Staff work a 10 kV load switch through this front panel, which also keeps their hands out of its spring drive. Measured from the switch's axis (x right, z up, in mm), it must show an 80 mm position disc at (0, 0) and a 40 mm gas dial at (75, 65), just behind it; pass 20 mm turning shafts at (90, 0) and (-76, 25) and a 24 mm sliding knob at (-27, 47); and carry 22 mm push buttons at (-110, 170) and (-170, 120) and a snap-in indicator, 92 x 45, centred at (-130, -150). It closes a cabinet 500 mm wide, with flanges 25 mm wide at both sides, between a door that ends at z = -220 and one that starts at z = 250; it sees only hand pressure, inside an outdoor kiosk, and 200 are needed a year.

A flat plate is enough here: the load is a push on a button, and the cabinet's flanges support both sides. It is laser-cut from 1.5 mm mild steel and coated. All the openings come from the same cut, so they keep their places relative to each other.

The plate is 494 x 450 mm, which leaves 3 mm to each side of the cabinet and 10 mm to each door. Four 5.5 mm holes at x = ±235 mm take 4.8 mm screws into the flanges.

The openings are sized so that little can be reached through them. The position disc shows through a 56 mm hole and the dial through one of 38 mm; both are wider than their holes, so they largely close them from behind. The shafts have 24 mm holes and the knob one of 28 mm, each with 2 mm of clearance all round. The buttons take the usual 22.4 mm. The narrowest strip between two openings, the disc's and the knob's, is 12 mm.

The part in OpenSCAD (millimetres):

```openscad
// Feeder cover.

$fn = 96;

MV_W = 500;
CAB_SCREW = 15;
CAB_T = 1.5;
CLEAR = 5.5;  // for a 4.8 mm screw
SWITCH_Z = 1300;
FASCIA_PANEL = [1090, 1540];
FASCIA_SCREWS = [
    for (x = [CAB_SCREW - MV_W / 2, MV_W / 2 - CAB_SCREW],
         z = [FASCIA_PANEL[0] + 40, FASCIA_PANEL[1] - 40]) [x, z]
];
MODULE_M = 2;
WHEEL_TEETH = 54;
HAND_TEETH = 36;
HAND_AT = [MODULE_M * (WHEEL_TEETH + HAND_TEETH) / 2, 0];
SHAFT_D = 20;
GATE_R = 54;
GATE_ANGLE = 120;
GATE_AT = GATE_R * [cos(GATE_ANGLE), sin(GATE_ANGLE)];
HAMMER_AT = [-76, 25];
GAS_PORT = [75, 65];
DIAL_D = 40;
INDICATOR_AT = [-130, 1150];
INDICATOR = [92, 45];
BUTTON_AT = [-170, 1420];
RELEASE_AT = [-110, 1470];

module holes(centres, d) {
    for (at = centres)
        translate(at) circle(d = d);
}

module flat_panel(wide, z0, z1) {
    offset(r = 2) offset(delta = -2)
        translate([3 - wide / 2, z0]) square([wide - 6, z1 - z0]);
}

module mechanism_cover() {
    difference() {
        flat_panel(MV_W, FASCIA_PANEL[0], FASCIA_PANEL[1]);
        holes([RELEASE_AT], 22.4);  // 22 mm hole, IEC 60947-5-1
        translate([0, SWITCH_Z]) {
            holes([[0, 0]], 56);
            holes([HAND_AT], SHAFT_D + 4);
            holes([GATE_AT], 28);
            holes([GAS_PORT], DIAL_D - 2);
        }
        translate(INDICATOR_AT) square(INDICATOR, center = true);
        holes(FASCIA_SCREWS, CLEAR);
    }
}

// The panel is drawn in x and z, with its outer face at y = 0.
// z runs up from the cabinet's foot, so the switch's axis lies at x = 0, z = SWITCH_Z.
translate([0, CAB_T, 0]) rotate([90, 0, 0])
    linear_extrude(height = CAB_T)
        difference() {
            mechanism_cover();
            holes([BUTTON_AT], 22.4);  // 22 mm hole, IEC 60947-5-1
            translate([0, SWITCH_Z]) holes([HAMMER_AT], SHAFT_D + 4);
        }
```
